Design the cover that closes the back of a robotic hand's palm and carries a small circuit board. Coordinates: x across from the middle, y to the back, z up from the hand's underside.

- Below: a bottom cover with its rim at z = 43, ±52.5 mm wide, back at y = 46, rear corners R23. Two M2.5 screws come up through it at x = ±44, y = 27.5.
- In front: the palm wall, back face at y = 22, top at z = 95. From z = 52 up a thicker part, ±49.5 mm wide, reaches y = 24.5, and y = 26.5 below z = 69.5. Within x = ±39.5 it starts at z = 43 already. At x = -13.5 a tab 23 mm wide, with R5 at its roots, rises past the top.
- Inside: except round the two screws, wiring fills the space to y = 35, and the palm's feet fill x = ±30.5 to ±39.5 up to y = 41 and z = 58. The board to carry is 60 × 15 × 1.2 mm, front face at y = 39, with holes at x = ±26.5, z = 81.5.
- Four 1.8 mm sensor leads enter over the top at x = -31, 1, 19 and 33, in rubber sleeves 2.35 mm across, which must be held.

Only handling loads it. Twenty a year, indoors.

Twenty a year don't pay for a mould, and the inside has bosses in two directions, so the cover is printed in PA12 powder.

It continues the bottom cover's outline, ±52.5 mm wide with R23 corners, from z = 43 to 97. With only handling loads, the walls are 1.5 mm and the roof 1.7 mm. Where they meet, the R3 round outside leaves 1.0 mm, which can still be printed. The front is open, and the palm wall closes it.

Printed threads wear, so every screw gets a brass insert in a 3.5 mm hole. The two lower bosses are joined to the side walls. Two posts on the back wall hold the board at y = 40.2.

The roof is cut away round the palm's tab, with 0.3 mm of play behind it. Each sensor lead slips in sideways through a 2 mm slot, so its plug needn't pass a hole. Its sleeve is then bonded in a 2.4 mm seat, which slants down toward the board.

An opening 13 mm wide and 6 mm high breaks the rear lower edge.

The part in build123d (millimetres):

```python
"""Back cover."""

from build123d import *

MODULE_HALF = 11.5
BACK_Y = 20
LEAD_HOLE_D = 2.4
FINGER_PITCH, KNUCKLE_AT, MIDDLE_RISE, FAN, FAN_Z = 27, (-3, 160.5), 20, 2, -60
THUMB_AT, THUMB_OUT, THUMB_UP = (-25.5, -59, 67), 13, 7
PALM_Z = (43, 53)
PALM_HALF = 52.5
WALL_Y = (KNUCKLE_AT[0] + BACK_Y, KNUCKLE_AT[0] + BACK_Y + 5)
WALL_TOP = 95
TAB_ROOT_R = 5
BACKING_Y = 24.5
COVER_WALL = 1.5
COVER_ROOF = 2
BULGE_Y, BULGE_R, COVER_EDGE = 46, 23, 3
PORT_X, PORT_H, PORT_R = (14, 27), 6, 2  # the opening in the back cover's lower edge
COVER_SCREWS = [(-44, 27.5), (44, 27.5)]
MOTOR_BOARD_Y = WALL_Y[1] + 3
SENSOR_BOARD_Y = 40.2
SENSOR_BOARD_SCREWS = [(-26.5, 81.5), (26.5, 81.5)]
FINGERS = {"index": ("", -10, 0, 63), "middle": ("", 0, 6, 77), "ring": ("", 0, 4, 74), "little": ("little", 6, 5, 55), "thumb": ("thumb", 6, 14, 33)}
UP = (Align.CENTER, Align.CENTER, Align.MIN)
Y = Vector(0, 1, 0)
Z = Vector(0, 0, 1)


def block(x, y, z, mode=Mode.ADD):
    """A box between two limits on each axis."""
    with Locations((min(x), min(y), min(z))):
        Box(abs(x[1] - x[0]), abs(y[1] - y[0]), abs(z[1] - z[0]), align=Align.MIN, mode=mode)


def post(at, way, d, length, mode=Mode.ADD):
    with Locations(Plane(at, z_dir=way)):
        Cylinder(d / 2, length, align=UP, mode=mode)


def bore(at, way, d, depth, lead_in=0.0):
    post(at, way, d, depth, Mode.SUBTRACT)
    if lead_in:
        with Locations(Plane(at, z_dir=way)):
            Cone(d / 2 + lead_in, d / 2, lead_in, align=UP, mode=Mode.SUBTRACT)


def patch(u, v, r=0.0):
    """A rectangle between limits, with round corners."""
    with BuildSketch() as sketch:
        with Locations((sum(u) / 2, sum(v) / 2)):
            RectangleRounded(abs(u[1] - u[0]), abs(v[1] - v[0]), r) if r else Rectangle(abs(u[1] - u[0]), abs(v[1] - v[0]))
    return sketch.sketch


def outline(*corners):
    """A polygon of corners (u, v) or (u, v, radius)."""
    with BuildSketch() as sketch:
        with BuildLine():
            Polyline([c[:2] for c in corners], close=True)
        make_face()
        for u, v, r in (c for c in corners if len(c) == 3):
            fillet(sketch.vertices().sort_by_distance((u, v))[0], r)
    return sketch.sketch


def through(sketch, y0, y1, mode=Mode.ADD):
    """Extrudes an (x, z) sketch between two y."""
    extrude(Plane.XZ.offset(-y0) * sketch, abs(y1 - y0), dir=Y * (y1 - y0), mode=mode)


def raised(sketch, z0, z1, mode=Mode.ADD):
    extrude(Plane.XY.offset(z0) * sketch, abs(z1 - z0), dir=Z * (z1 - z0), mode=mode)


def module_place(finger):
    if finger == "thumb":
        return Pos(THUMB_AT) * Rot(Z=-THUMB_OUT) * Rot(X=90 - THUMB_UP) * Rot(Z=180)
    k = list(FINGERS).index(finger)
    rise, fan = MIDDLE_RISE * (finger == "middle"), {"index": -FAN, "little": FAN}.get(finger, 0)
    return Pos((k - 1.5) * FINGER_PITCH, KNUCKLE_AT[0], KNUCKLE_AT[1] + FAN_Z + rise) * Rot(Y=fan) * Pos(Z=-FAN_Z)


TAB_X = module_place("middle").position.X
INSERT_D, INSERT_L = 3.5, 4


def bulge_plan(wall=0.0, front=WALL_Y[1]):
    half = PALM_HALF - wall
    return outline((-half, front), (half, front), (half, BULGE_Y - wall, BULGE_R - wall), (-half, BULGE_Y - wall, BULGE_R - wall))


SENSOR_LEAD_X = {"index": -31, "middle": 1, "ring": 19, "little": 33}
LEAD_SEATS = {finger: Vector(x, MOTOR_BOARD_Y + 2.5, WALL_TOP + 1.2) for finger, x in SENSOR_LEAD_X.items()}
LEAD_SLANT = Vector(0, 1, -0.9).normalized()

with BuildPart() as cover:
    raised(bulge_plan(), PALM_Z[0], WALL_TOP + COVER_ROOF)
    fillet(cover.faces().sort_by(Axis.Z)[-1].edges().filter_by(lambda e: e.center().Y > WALL_Y[1] + 0.1), COVER_EDGE)
    raised(bulge_plan(COVER_WALL, 0), PALM_Z[0], WALL_TOP + 0.3, Mode.SUBTRACT)
    tab = MODULE_HALF + TAB_ROOT_R
    block((TAB_X - tab, TAB_X + tab), (0, BACKING_Y + 0.3), (WALL_TOP, WALL_TOP + COVER_ROOF), Mode.SUBTRACT)  # round the middle finger's tab
    through(patch(PORT_X, (PALM_Z[0] - PORT_H, PALM_Z[0] + PORT_H), PORT_R), BULGE_Y - 2 * COVER_WALL, BULGE_Y, Mode.SUBTRACT)
    for x, y in COVER_SCREWS:
        side = 1 if x > 0 else -1
        raised(patch((x - side * 4, side * (PALM_HALF - 1.5)), (y - 4, y + 2.5), 1), PALM_Z[0], PALM_Z[0] + 8)
        post((x, y, PALM_Z[0]), Z, 8, 8)
        bore((x, y, PALM_Z[0]), Z, INSERT_D, INSERT_L + 2)
    for x, z in SENSOR_BOARD_SCREWS:
        post((x, SENSOR_BOARD_Y, z), Y, 6.6, BULGE_Y - COVER_WALL - SENSOR_BOARD_Y)
        bore((x, SENSOR_BOARD_Y, z), Y, INSERT_D, INSERT_L + 0.5)
    for at in LEAD_SEATS.values():  # each sensor lead slips in by a slot, and its sleeve is bonded in the seat
        block((at.X - 1, at.X + 1), (0, at.Y), (WALL_TOP - 1, WALL_TOP + 3), Mode.SUBTRACT)
        bore(at - LEAD_SLANT * 5, LEAD_SLANT, LEAD_HOLE_D, 10)

result = cover.part
```
